This end plate of a rodless air cylinder (3,000 a year) stands on a machine bed 18 mm below the tube axis and brings in all the air. From that axis and the inner face, it holds an 18 mm tube plug, 7 deep and fed by an M5 port; two 10 mm rods 4 below and 29 to either side, one seated 5 deep and tapped M5 in its end, the other hollow, forming the second port, and held at whatever length it comes; an M10 × 1 absorber and stop bolt, 9.5 above and 28 to either side; two M4 bed screws 32.5 apart, 5 out; and an M3 rail screw entering an edge 42 aside, 3 above and 4 out. It sees 7 bar without leaking, 200 N at a stop, dust, −10 to 60 °C, and a payload passing 17 above the axis.

The hollow rod may end anywhere, so its bore runs right through and a 1.2 mm slit opens it to the plate's edge. An M3 screw 9 mm outside the rod's centre draws the slit shut. Its head is sunk in the top face, which can still be reached on the bed.

The 16 mm thickness takes in the solid rod's joint: 5 mm of seat, 5.5 of web and 5.5 for a sunk M5 head. The top face lies 16 mm above the axis, which leaves 1.5 mm of metal over the M10 threads and 1 mm below the payload. The bed screws' heads are sunk for the same reason.

The plate is sawn from extruded 6061-T6, milled and anodised. A casting would need the same bores cut, and its pores could leak. The die also gives the sole its 0.8 mm relief, so the plate rests on two lands. Tube and rod seats are cut in one set-up, which keeps them in line.

The model, in FreeCAD:

```python
"""Port plate. The origin lies on the tube's axis at the inner face; x points into the cylinder and y down to the bed."""

import FreeCAD as App
import Part
from FreeCAD import Vector

rod_d = 10  # hardened, chromed linear shafting, h6 as sold, in H7 seats
rod_y, rod_z = 4, 29
stop_y, stop_z = -9.5, 28
centre, guide_at, air_at = (0, 0), (rod_y, rod_z), (rod_y, -rod_z)
absorber_at, stop_at = (stop_y, stop_z), (stop_y, -stop_z)
lead = 0.5
edge = 0.3
burr = 0.2
M3 = (3, 0.5)
M5 = (5, 0.8)
M10F = (10, 1)
plate_t, plate_w, front_y, sole_y = 16, 84, -16, 18
relief_w, relief_deep = 10, 0.8
mount_x, mount_pitch, mount_d, mount_sink = 5, 32.5, 4.5, (7.5, 4.5)  # for ISO 4762 M4
seat_d, seat_deep = 18, 7
guide_seat = 5
screw_clear, screw_sink = 5.5, (9.5, 5.5)  # for ISO 4762 M5
clamp_z, clamp_clear, clamp_sink, slit_w = -38, 3.4, (6.2, 3.3), 1.2  # for ISO 4762 M3
clamp_tap, clamp_drill = 29.5, 31
rail_hole_x, rail_hole_y = 4, -3  # for ISO 7045 M3
rail_tap, rail_drill = 6, 7


def core(thread):
    """The tap drill of a thread."""
    return round(thread[0] - thread[1], 2)


def seat(at, into, d, depth, mouth=edge):
    cone = Part.makeCone(d / 2 + mouth, d / 2, mouth, at, into)
    return cone.fuse(Part.makeCylinder(d / 2, depth - mouth, at + into * mouth, into))


def tapped(at, into, thread, depth, drilled):
    hole = Part.makeCylinder(thread[0] / 2, depth, at, into)
    return hole.fuse(Part.makeCylinder(core(thread) / 2, drilled, at, into))


def sunk(at, into, d, sink, depth):
    hole = Part.makeCylinder(d / 2, depth, at, into)
    return hole.fuse(Part.makeCylinder(sink[0] / 2, sink[1], at, into))


def plate_section(side):
    """The extruded bar of both plates, with its relieved sole."""
    mid = side * plate_t / 2
    x0, x1 = mid - plate_t / 2, mid + plate_t / 2
    points = [
        (x0 + lead, front_y),
        (x1 - lead, front_y),
        (x1, front_y + lead),
        (x1, sole_y - lead),
        (x1 - lead, sole_y),
        (mid + relief_w / 2, sole_y),
        (mid + relief_w / 2 - relief_deep, sole_y - relief_deep),
        (mid - relief_w / 2 + relief_deep, sole_y - relief_deep),
        (mid - relief_w / 2, sole_y),
        (x0 + lead, sole_y),
        (x0, sole_y - lead),
        (x0, front_y + lead),
    ]
    points.append(points[0])
    return Part.Face(Part.makePolygon([Vector(x, y, -plate_w / 2) for x, y in points]))


def plate_blank(side):
    """What both plates share; side is the way from the inner face to the outer one."""
    blank = plate_section(side).extrude(Vector(0, 0, plate_w))
    outward = Vector(side, 0, 0)
    back = Vector(0, 1, 0)
    holes = [
        seat(Vector(0, *centre), outward, seat_d, seat_deep),
        seat(Vector(0, *guide_at), outward, rod_d, guide_seat),
        Part.makeCylinder(M10F[0] / 2, plate_t, Vector(0, *absorber_at), outward),
        Part.makeCylinder(M10F[0] / 2, plate_t, Vector(0, *stop_at), outward),
        sunk(Vector(side * plate_t, *guide_at), Vector(-side, 0, 0), screw_clear, screw_sink, plate_t),
    ]
    for way in (1, -1):
        mount_at = Vector(side * mount_x, front_y, way * mount_pitch / 2)
        holes.append(seat(mount_at, back, *mount_sink, burr))
        holes.append(Part.makeCylinder(mount_d / 2, sole_y - front_y, mount_at, back))
        rail_at = Vector(side * rail_hole_x, rail_hole_y, way * plate_w / 2)  # both edges are tapped
        holes.append(tapped(rail_at, Vector(0, 0, -way), M3, rail_tap, rail_drill))
    for hole in holes:
        blank = blank.cut(hole)
    return blank


plate = plate_blank(-1)
# M5 x 0.8 port of the near chamber
plate = plate.cut(Part.makeCylinder(M5[0] / 2, plate_t, Vector(-plate_t, *centre), Vector(1, 0, 0)))
plate = plate.cut(seat(Vector(0, *air_at), Vector(-1, 0, 0), rod_d, plate_t))
# split clamp on the air rod
slit_at = Vector(-plate_t, rod_y - slit_w / 2, -plate_w / 2)
plate = plate.cut(Part.makeBox(plate_t, slit_w, plate_w / 2 - rod_z, slit_at))
clamp_at = Vector(-plate_t / 2, front_y, clamp_z)
plate = plate.cut(sunk(clamp_at, Vector(0, 1, 0), clamp_clear, clamp_sink, rod_y - front_y))
plate = plate.cut(tapped(clamp_at, Vector(0, 1, 0), M3, clamp_tap, clamp_drill))

result = plate.removeSplitter()
Part.show(result)
```
